Floor of a wheeled indoor helium compressor weighing 72 kg of an allowed 80. Datum: middle of its top face, x to the rear, y across, in mm.

- Castors below: centres (±191, ±145), each with four M6 at 48 square. On uneven ground two carry everything, 353 N each on average.
- End panels: M6 at x ±232, y ±105 and ±195; outer faces 500 apart.
- Capsule mounts: three M8, radius 88 about (150, 95), at 90°, 210°, 330°.
- Vessel feet: M6 at x −160 and −10, y 66 and 194; also x −10, y −204 and −76.
- Cooler bracket: M6 at x 196, y −189 and −43.
- Partition: M6 at x −72, y −200 and −45.
- Oil-block bracket: M6 at x 70 and 92, y −85.
- Pipe clamp: M6 at (−82.5, 28).
- Capacitor: M8 at (−125, −189).
- Earth studs: M6 at (−207, −110), (−207, −55), (−195, −205).
- Cover: 442 inside.
- 300 a year.

This floor carries the whole machine, and only 8 kg of the mass limit is left. A flat 6 mm plate would weigh 5.2 kg more than a 3 mm one (500 × 441 × 3 mm of steel). I therefore fold a tray from 3 mm S235 with an 18 mm skirt all round. Across its width the tray has a second moment of about 9,500 mm⁴, against 7,900 for the flat 6 mm plate.

It is 441 wide, which leaves 0.5 mm to the cover on each side. The skirts stop 6 mm short of the corners, so that neighbouring bends don't meet.

Laser cutting places all 44 holes in one setting, without a press tool. Eleven of 8.7 mm take clinch nuts, so those bolts go in from above with no spanner underneath. Nineteen of 6 mm take pressed studs for castors and earth leads. The rest are clearance holes, 7 for M6 and 9 for M8. Powder coat protects the steel, with bare pads left at the earth studs.

The part in OpenSCAD (millimetres):

```openscad
// Base. The origin is at ground level, under the castors' wheels;
// the brief's datum, the middle of the top face, lies at (0, 5, 73).

$fn = 96;
eps = 0.01;

CLEAR_6 = 7;
CLEAR_8 = 9;
CLINCH_HOLE_6 = 8.7;
LENGTH = 500;
SKIRT = 55;
WIDTH = 445;
MIDDLE_Y = 5;
SHEET = 1.5;
BRACKET_T = 2;
SIDE = WIDTH / 2 - SHEET;  // inside of the cover
BASE_T = 3;
BASE_SIDE = SIDE - 0.5;
END_BOLT_X = 232;
END_BOLT_Y = [for (y = [-195, -105, 105, 195]) MIDDLE_Y + y];
CASTOR_X = 191;
CASTOR_Y = 145;
CASTOR_H = 70;
CASTOR_HOLES = 48;
DECK = CASTOR_H + BASE_T;  // top of the base
BAY_X = -85;
BAY_BOLTS = [for (y = [-195, -40]) [BAY_X + 13, y]];
CAPACITOR_AT = [-125, -184];
BASE_EARTHS = [[-207, -105], [-207, -50], [-195, -200]];  // for the cord, the rail and the control panel
CAPSULE_X = 150;
CAPSULE_Y = 100;
MOUNT_R = 88;
MOUNT_ANGLES = [90, 210, 330];
ADSORBER = [-160, 135];
BUFFER = [-10, 135];
SEPARATOR = [-10, -135];
FOOT_HOLES = 128;
COOLER_X = 228;
COOLER_PORTS = [42, 172];
GAS_COOLER_Y = -156;
OIL_COOLER_Y = -66;
COOLER_FOOT = [16, 44];  // the foot's heel and toe, before the web
COOLER_BOLTS = 146;
SUCTION_X = 32;
SUCTION_Y = OIL_COOLER_Y + COOLER_PORTS[0] / 2;
SUCTION_BOLTS = [38, 60];  // the suction block's bracket
STAND_MARGIN = 9;
STAND_WEB = 16;
STAND_FOOT = 28;
WATER_IN_Y = 14;
WATER_OUT_Y = 52;
SADDLE_X = -90;
SADDLE_T = 15;

function polar(r, angle) = [r * cos(angle), r * sin(angle)];

function grid(across, along) =
    [for (j = [-1, 1], i = [-1, 1]) [i * across / 2, j * along / 2]];

CASTORS = [for (p = grid(2 * CASTOR_X, 2 * CASTOR_Y)) p + [0, MIDDLE_Y]];
CASTOR_SEATS = [for (p = CASTORS, q = grid(CASTOR_HOLES, CASTOR_HOLES)) p + q];
END_SEATS = [for (i = [-1, 1], y = END_BOLT_Y) [i * END_BOLT_X, y]];
VESSELS = [BUFFER, SEPARATOR, ADSORBER];
FOOT_SEATS = [for (v = VESSELS, j = [-1, 1]) v + [0, j * FOOT_HOLES / 2]];
SADDLE_SEAT = [SADDLE_X + SADDLE_T / 2, (WATER_IN_Y + WATER_OUT_Y) / 2];
STAND_SEATS = [for (x = SUCTION_BOLTS)
    [SUCTION_X + x, SUCTION_Y - STAND_WEB - STAND_FOOT + STAND_MARGIN]];
COOLER_FOOT_SEATS = [for (i = [-1, 1])
    [COOLER_X - (COOLER_FOOT[0] + COOLER_FOOT[1]) / 2 - BRACKET_T,
     (GAS_COOLER_Y + OIL_COOLER_Y) / 2 + i * COOLER_BOLTS / 2]];
BASE_NUTS = concat(BAY_BOLTS, FOOT_SEATS, STAND_SEATS, [SADDLE_SEAT]);
CAPSULE = [CAPSULE_X, CAPSULE_Y];
MOUNTS = [for (a = MOUNT_ANGLES) CAPSULE + polar(MOUNT_R, a)];

bend = 2 * BASE_T;

// Holes through the deck at points.
module pierce(d, points) {
    for (p = points)
        translate([p[0], p[1], CASTOR_H - 1])
            cylinder(d = d, h = BASE_T + 2);
}

// Upright outline with its two top corners rounded.
module arch(side, bottom, top, r) {
    hull() {
        for (i = [-1, 1])
            translate([i * (side - r), top - r])
                circle(r);
        translate([-side, bottom])
            square([2 * side, 1]);
    }
}

// Sheet with a skirt folded down on either side, centred along its length.
module folded(side, length) {
    linear_extrude(length, center = true)
        difference() {
            arch(side, SKIRT, DECK, bend);
            arch(side - BASE_T, SKIRT - eps, CASTOR_H, bend - BASE_T);
        }
}

difference() {
    translate([0, MIDDLE_Y, 0]) {
        rotate([90, 0, 90])
            folded(BASE_SIDE, LENGTH - 2 * bend);
        rotate([90, 0, 0])
            folded(LENGTH / 2, 2 * (BASE_SIDE - bend));
    }
    pierce(CLINCH_HOLE_6, BASE_NUTS);
    pierce(CLEAR_6, concat(END_SEATS, COOLER_FOOT_SEATS));
    pierce(6, concat(CASTOR_SEATS, BASE_EARTHS));  // clinch studs
    pierce(CLEAR_8, concat(MOUNTS, [CAPACITOR_AT]));
}
```
